The top of our machine cabinet is a steel deck with bolt holes and five slots, each 50 × 400 mm. Press oil must not run into them, and people will set stampings and tools down there. Design the cover for this surface.

Zero is the axis of the turning column, on the deck's top face. The deck reaches from x = −650 to 250 and y = −300 to 300, with R10 corners. The column's collar is 245 mm in diameter. Its skirt, 5 mm thick, turns 3 mm above the deck; inside the skirt the space belongs to the drive. A fixed steel foot fills x = 94 to 184, y = −24 to 24, with R8 corners, and stands 1 mm proud. It is bedded on liquid gasket in a pocket 11 mm deep, and its pin stands up inside the collar. With the column at zero swing, a gate in the collar, behind a hatch, lets it rise 13 mm and then be drawn out toward +x. It must lift out without disturbing the cover.

200 a year.

What limits this cover is the 3 mm under the turning skirt. A 1 mm sheet leaves 2 mm of air there and ends level with the foot's top. Screw heads would stand in the way of parts and make new holes for oil, so the sheet is bonded to the deck.

I choose stainless 304, painted: sharp stampings will scratch through the paint, and the scratches won't rust.

The sheet measures 898 × 598 mm with R9 corners, 1 mm inside the deck's edge all round, so that no edge overhangs. The round opening is 235 mm in diameter, the inside of the skirt, so the skirt's full thickness overlaps the sheet. A notch for the foot, with 0.5 mm of play, runs into that opening. The foot rises 12 mm to clear the sheet, of the 13 mm that the gate gives, and is then drawn out over it. Oil that runs into the play meets the foot's gasket.

It is a flat laser-cut blank with no bends.

CAD program (FreeCAD, mm):

```python
"""Deck skin. A wear sheet that keeps press oil out of the deck's bolt holes.

The column's axis is at x = y = 0. The deck's top face, the brief's zero, is at z = 760 here.
"""

import FreeCAD as App
import Part
from FreeCAD import Vector

CAB_X = (-650, 250)
CAB_W = 300
DECK_Z = (740, 760)
SKIN = 1
POST_R = 10
STOP_FOOT_X = (94, 184)
STOP_FOOT_W = 24
STOP_FOOT_Z = (749, DECK_Z[1] + SKIN)
STOP_FOOT_R = 8
COLLAR_D = 245
COVER_PLAY = 0.5


def pm(half):
    return -half, half


def block(x, y, z, r):
    """A box between three pairs, with upright corners of radius r."""
    box = Part.makeBox(x[1] - x[0], y[1] - y[0], z[1] - z[0], Vector(x[0], y[0], z[0]))
    middle = (z[0] + z[1]) / 2
    upright = [e for e in box.Edges if abs(e.CenterOfMass.z - middle) < 1e-4]
    return box.makeFillet(r, upright)


def stop_foot(play):
    """The fixed foot's outline, with play all round. Cut from the sheet, it makes the notch."""
    return block((STOP_FOOT_X[0] - play, STOP_FOOT_X[1] + play), pm(STOP_FOOT_W + play), STOP_FOOT_Z, STOP_FOOT_R + play)


sheet = block((CAB_X[0] + 1, CAB_X[1] - 1), pm(CAB_W - 1), (DECK_Z[1], DECK_Z[1] + SKIN), POST_R - 1)
sheet = sheet.cut(Part.makeCylinder((COLLAR_D - 10) / 2, SKIN, Vector(0, 0, DECK_Z[1])))
sheet = sheet.cut(stop_foot(COVER_PLAY))

result = sheet.removeSplitter()
Part.show(result)
```
